A microscope's objective turret must turn without play, or a cell centred at 10x is lost at 40x. It runs on twelve 3 mm balls, and this fixed disc is their lower race. Measured from the turret's axis and the disc's seat, the ball centres lie at 35.1 mm radius and 5.7 mm height. The turret's own race touches them from above and from outside, with its wall at 36.6 mm radius. A stud with an M6 x 0.75 thread in the disc's centre pulls the races together with 65 N. The seat below has four M3 threads, 16 mm to each side and 7 and 23.5 mm from the axis. Light crosses the disc about 20 mm from the axis on that same side, at 20° to it, in a beam up to 14 mm wide. A ball plunger, 5 mm thick, stands at 38.9 mm radius. A flat ball cage lies on top, from 31.2 mm radius outward. Annual quantity: 3,000.

Small balls under constant preload decide the material. Each carries 65 N / 12 / cos 45° = 7.7 N, and a 3 mm ball pressed on steel with that reaches about 2,000 MPa at the contact. Soft steel would dent, and the turret would click in the dents. So the disc is turned from 16MnCr5, case hardened, and its race ground.

The race is a 45° cone on the upper edge. It pushes the balls up and outward into the turret's race, so one axial pull removes play in both directions.

The disc is 5.2 mm thick and 72.4 mm across. That clears the turret's race by 0.4 mm and the plunger by 0.2 mm. The four screw heads are countersunk, because the outer two reach under the cage.

The light's hole is 20 mm wide. The slanting beam moves 1.9 mm sideways within the thickness, which still leaves more than the 14 mm it needs.

The part in CadQuery (millimetres):

```python
"""Turret support. The turret's axis is z; the disc's seat lies at z = -16.7, not at 0."""

import math
import cadquery as cq


def tan(angle):
    return math.tan(math.radians(angle))


SINK = 2.24  # ISO 10642 head, in screw diameters

TILT = 20
PORT_R = 25
SKIRT = -14
RACE_R = 36.6
RACE_Z = -9.5
BALL_D = 3
BALL_R, BALL_Z = RACE_R - BALL_D / 2, RACE_Z - BALL_D / 2
SUPPORT_TOP = -11.5
SUPPORT_SEAT = -16.7
SUPPORT_SCREWS = [(x, y) for x in (-16, 16) for y in (7, 23.5)]

RACE_CONE = BALL_R + BALL_Z - BALL_D / 2 * math.sqrt(2)  # r + z all along the support's race
SUPPORT = [
    (3, SUPPORT_SEAT),
    (RACE_R - 0.4, SUPPORT_SEAT),
    (RACE_R - 0.4, RACE_CONE - RACE_R + 0.4),
    (RACE_CONE - SUPPORT_TOP, SUPPORT_TOP),
    (3, SUPPORT_TOP),
]

support = (
    cq.Workplane("XZ")
    .polyline(SUPPORT)
    .close()
    .revolve(360, (0, 0, 0), (0, 1, 0))
    .faces(">Z")
    .workplane(origin=(0, 0, SUPPORT_TOP))
    .pushPoints(SUPPORT_SCREWS)
    .cskHole(3.4, 3 * SINK, 90)
    .pushPoints([(0, PORT_R + SKIRT * tan(TILT))])
    .hole(20)
)

result = support
```
